Behind a model truck's tub, one part holds the tops of both rear shocks. Positions in mm: x from the centreline, y behind the tub's rear face, z above ground.

- It is trapped between the tub's rear face (y 0, reaching up to z 109) and the gear case (y 4.5). Screws of 2.9 mm pass through to the gear case at x ±8, z 104 and 116.
- Shock pivots: x ±53.5, y 13, z 151.5, each a 4.4 mm long sleeve on an M3 bolt. From 6 mm below the pivot the shock is up to 16.5 mm thick; it leans inward by 13°.
- A body mount sits behind it at y 4.5, held by screws from the front at x ±14, z 141.
- The stop button's two leads, 1.3 mm thick, pass through it near the centreline at z 128.
- Landing: 100 N up each shock.
- 25 a year, outdoors.

The shocks stand 13 mm behind the tub's face, but the part is held in a 4.5 mm gap, so every landing twists it as well as bending it. A flat 4.5 mm plate would be poor at that.

Only the clamped middle is 4.5 mm thick. Above the tub the legs and wings grow to 17.5 mm deep. Where a wing is about 8 mm high, 100 N × 16.5 mm gives 9 MPa of bending, and the twist adds to it; I estimate 18 MPa at the worst place, still to be tested.

The wings' lower edges rise outward to clear the shocks. Bosses of 7 mm reach back to the pivot sleeves, so each bolt is supported right up to its load. A recess in front takes the heads of the body mount's screws. Two spare holes of 2.6 mm lie inboard of each pivot. Before one takes a shock's bolt it must be drilled out to 3.2 mm; for the nearer one, the pivot's boss, which stands 0.8 mm proud, must also be filed flush.

PA12 powder builds these changes of depth in one piece, without a tool.

CAD program (FreeCAD, mm):

```python
"""Rear tower. Here y runs rearward from the front axle, and the tub's rear face lies at y 250."""

import math
import FreeCAD as App
import Part
from FreeCAD import Vector

WHEELBASE = 280
TAIL = Vector(0, WHEELBASE, 67.5)  # midway between the rear arms' inner pins
CLEAR = 3.2
SLEEVE_L = 4.4
REAR = dict(shock_top=(53.5, 84), shock_y=-17)
CASE_W = 14.5
TUB_END = 250
TOWER_T = 4.5
WING_T, WING_DEPTH, WING_PAD = 8, (242.5, 260), 1  # the rear tower's middle, and its wings
REAR_TOWER_X, TUB_SCREW_Z, TOWER_SCREW_Z = 8, 104, 116
REAR_MOUNT_SCREWS = [(-14, 141), (14, 141)]


def polar(r, angle, about=(0, 0)):
    return (about[0] + r * math.cos(math.radians(angle)), about[1] + r * math.sin(math.radians(angle)))


def rod(a, b, d):
    a, b = Vector(*a), Vector(*b)
    return Part.makeCylinder(d / 2, (b - a).Length, a, b - a)


def block(x, y, z):
    return Part.makeBox(x[1] - x[0], y[1] - y[0], z[1] - z[0], Vector(x[0], y[0], z[0]))


def outline(points, r=0):
    """A polygon with rounded corners; a third number gives that corner a radius of its own."""
    corners = []
    for before, p, after in zip([points[-1], *points], points, [*points[1:], points[0]]):
        corner = Vector(p[0], 0, p[1])
        radius = p[2] if len(p) > 2 else r
        if not radius:
            corners.append((corner,))
            continue
        u = (Vector(before[0], 0, before[1]) - corner).normalize()
        v = (Vector(after[0], 0, after[1]) - corner).normalize()
        half = u.getAngle(v) / 2
        reach = radius / math.tan(half)
        middle = corner + (u + v).normalize() * (radius / math.sin(half) - radius)
        corners.append((corner + u * reach, middle, corner + v * reach))
    edges = []
    for last, corner in zip([corners[-1], *corners], corners):
        edges.append(Part.LineSegment(last[-1], corner[0]).toShape())
        if len(corner) == 3:
            edges.append(Part.Arc(*corner).toShape())
    return Part.Face(Part.Wire(edges))


def both(half):
    """The points of one half, and their mirror images."""
    return [*half, *((-p[0], *p[1:]) for p in half[::-1] if p[0])]


def tangent(a, b):
    """Where a taut belt leaves disc a and meets disc b, going anticlockwise. A disc is (u, v, radius)."""
    angle = math.degrees(math.atan2(b[1] - a[1], b[0] - a[0]) - math.acos((a[2] - b[2]) / math.dist(a[:2], b[:2])))
    return angle, polar(a[2], angle, a), polar(b[2], angle, b)


def belt(*discs):
    """The shape inside a taut belt round discs that are listed anticlockwise."""
    runs = [tangent(a, b) for a, b in zip(discs, [*discs[1:], discs[0]])]
    edges = []
    for disc, (before, _, meets), (angle, leaves, onward) in zip(discs, [runs[-1], *runs], runs):
        middle = polar(disc[2], before + (angle - before) % 360 / 2, disc)
        meets, middle, leaves, onward = (Vector(p[0], 0, p[1]) for p in (meets, middle, leaves, onward))
        edges.append(Part.Arc(meets, middle, leaves).toShape())
        edges.append(Part.LineSegment(leaves, onward).toShape())
    return Part.Face(Part.Wire(edges))


def along_y(face, y0, y1):
    return face.translated(Vector(0, y0, 0)).extrude(Vector(0, y1 - y0, 0))


TOWER_BACK = TUB_END + TOWER_T
WING_FRONT, WING_BOLT_SEAT = TOWER_BACK - WING_T, WING_DEPTH[0] - WING_PAD


def make_rear_tower():
    """A plate between tub and gear case, with deep legs and wings: the shocks stand behind it, and twist them."""
    x, z = REAR["shock_top"][0], REAR["shock_top"][1] + TAIL.z
    front, back = WING_DEPTH
    holes = [polar(-4.8 * k, 17, (x, z)) for k in range(3)]  # the shock's bolt, and two spare holes
    part = along_y(outline(both([(20, 90, 3), (22, 118, 8), (37, 141, 6), (x + 5.5, z - 3.5, 3.5), (x + 3.5, z + 5, 3.5), (36, 149, 10), (20, 146, 10)])),
                   front, back)
    part = part.cut(block((-45, 45), (front, TUB_END), (85, TOWER_SCREW_Z + 4)))
    part = part.cut(along_y(outline(both([(18, 136), (18, 150)]), 1), front, WING_FRONT))  # for the heads of the body mount's screws
    part = part.cut(along_y(outline(both([(30, 85), (30, 104.5), (CASE_W, 104.5), (CASE_W, 126, 4), (20.5, 134, 4), (25, 152)])), TOWER_BACK, back))
    part = part.cut(along_y(outline(both([(10, 123), (17, 135)]), 2), front, back))
    for s in (1, -1):
        part = part.fuse(along_y(belt((s * x, z, 4.2), (s * holes[2][0], holes[2][1], 2.8)), WING_BOLT_SEAT, front))
        part = part.fuse(rod((s * x, back, z), (s * x, WHEELBASE + REAR["shock_y"] - SLEEVE_L / 2, z), 7))
    part = part.removeSplitter()
    for s in (1, -1):
        for k, (hx, hz) in enumerate(holes):
            part = part.cut(rod((s * hx, WING_BOLT_SEAT, hz), (s * hx, WHEELBASE, hz), CLEAR if k == 0 else 2.6))
        for sz in (TUB_SCREW_Z, TOWER_SCREW_Z):
            part = part.cut(rod((s * REAR_TOWER_X, TUB_END, sz), (s * REAR_TOWER_X, TOWER_BACK, sz), CLEAR))
    for sx, sz in REAR_MOUNT_SCREWS:
        part = part.cut(rod((sx, WING_FRONT, sz), (sx, TOWER_BACK, sz), CLEAR))
    return part


result = make_rear_tower()
Part.show(result)
```
